This cover closes the electronics end of a robot's elbow. Datum P is where the housing's axis crosses its rim; distances run outward along the axis.

- The rim's plane is tilted 29° from square, with its top leaning toward the housing. It has a 78 mm round mouth.
- A 3 mm foam ring on the rim, 84.4 mm across, must be squeezed to 2 mm.
- Four M3 posts on a 50 mm circle, at 45°, end 50 mm from P.
- Circuit boards inside are 72 mm across.
- A centred computer cover, 40 mm wide and 26 mm high, ends flush with the outside, 56 mm from P.
- A 5 mm lamp and a 4.6 mm button pass through at radius 29.5 mm: lamp at left, 28° below level, button opposite.
- A window, 69 mm across and 3 mm thick, lies flush in the end.
- A 1.5 mm foam sheet, 70 mm across, is glued inside the end. The computer's rim squeezes it to 1 mm, and it closes round cover, lamp and button. The four M3 screws have O-rings under their heads.
- IP54; 60 a year.

A slanted foot, a lip and a pierced end would make an awkward mould, and 60 a year would not repay it. I print the cap in PA12 powder and paint it.

The bore is 74 mm, 1 mm clear of the boards all round. The outside tapers gently from nearly 85 to 83 mm, so the foot presses on the foam ring. The foot is cut parallel to the rim, 2 mm above it, which sets the squeeze. A 77.5 mm lip goes 3 mm into the mouth, with 0.25 mm of play all round, and centres the cap.

The end is 6 mm thick because the computer cover stands that far past the posts. A 3 mm recess takes the window and leaves 3 mm under the screw heads. The openings have 0.3 to 0.5 mm of play round cover, lamp and button, which the foam sheet behind them closes. The outer edge is rounded by 5 mm.

The model, in OpenSCAD:

```openscad
// Elbow cap. Its foot presses on the foam ring on the housing's rim, and its lip goes into the mouth.
// Outward is -Y and up is +Z; datum P lies at y = -48.2.

$fn = 180;
eps = 0.01;

LEAD_IN = 0.5;
CLEAR_M3 = 3.4;
POST_PCD = 50;
BOARD_T = 1.6;
POST_ANGLES = [45, 135, 225, 315];

// Elbow drive
barrel_d = 98;
bend = 72;
neck = 23;
cap_d = 83;
pillar = 90;
back_z = -52;

RIM_SLANT = 29;
RIM_BACK = 0.257;
REBATE_DEPTH = 3.5;
DRUM_D = 85;
MOUTH_D = 78;    // the flange inside that rim, and the drum's room
MOUTH_T = 4;
DRUM_BORE = 74;
CAP_EDGE = 5;
CAP_END = 6;
WINDOW_T = 3;
WINDOW_RIM = 7;
CAP_GAP = 2;
LAMP_R = 29.5;
LAMP_ANGLE = 208;
LAMP_D = 5;
BOARD_GAP = 15;
CAP_POST = 10;
COMPUTER = [40, 26];

// Levels along the housing's axis
middle = RIM_BACK * barrel_d + neck;
foot = floor(middle - MOUTH_D / 2 * tan(RIM_SLANT) - MOUTH_T / cos(RIM_SLANT)) - 1;
board = pillar - back_z - bend;  // the underside of the drive board
end = board + 2 * BOARD_T + BOARD_GAP + CAP_POST + CAP_END;

// Everything outward of the slanted rim plane, moved out by a distance
module beyond_rim(distance) {
    size = 3 * barrel_d;
    translate([0, 0, middle])
        rotate([-RIM_SLANT, 0, 0])
            translate([-size / 2, -size / 2, distance])
                cube(size);
}

module plain(d, z0, z1) {
    translate([0, 0, z0])
        cylinder(d = d, h = z1 - z0);
}

// Tapered body with a rounded outer edge
module body() {
    taper = atan((DRUM_D - cap_d) / 2 / (end - foot));
    edge_r = cap_d / 2 - CAP_EDGE * (1 - sin(taper)) / cos(taper);
    steps = 32;
    rotate_extrude()
        polygon(concat(
            [[0, foot], [DRUM_D / 2, foot]],
            [for (k = [0 : steps])
                let (a = taper + (90 - taper) * k / steps)
                [edge_r + CAP_EDGE * cos(a), end - CAP_EDGE + CAP_EDGE * sin(a)]],
            [[0, end]]
        ));
}

module lip() {
    intersection() {
        plain(MOUTH_D - 0.5, foot, end - CAP_END);
        beyond_rim(LEAD_IN - REBATE_DEPTH);
    }
}

module computer_outline(play = 0) {
    r = 2 + play;
    offset(r = r)
        square([COMPUTER[0] + 2 * play - 2 * r, COMPUTER[1] + 2 * play - 2 * r], center = true);
}

// In a cap's end: the window's recess, and holes for screws, lamp, button and computer.
module cap_openings() {
    plain(cap_d - 2 * WINDOW_RIM + 0.4, -WINDOW_T, eps);
    translate([0, 0, -CAP_END - 1])
        linear_extrude(height = CAP_END + 1 + eps) {
            computer_outline(0.4);
            for (a = POST_ANGLES)
                rotate(a)
                    translate([POST_PCD / 2, 0])
                        circle(d = CLEAR_M3);
            // The status lamp, and opposite it the button.
            for (a = [LAMP_ANGLE, LAMP_ANGLE - 180])
                rotate(a)
                    translate([LAMP_R, 0])
                        circle(r = LAMP_D / 2 + 0.3);
        }
}

module cap() {
    difference() {
        union() {
            intersection() {
                body();
                beyond_rim(CAP_GAP);
            }
            lip();
        }
        plain(DRUM_BORE, foot, end - CAP_END);
        translate([0, 0, end])
            cap_openings();
    }
}

rotate([90, 0, 0])
    cap();
```
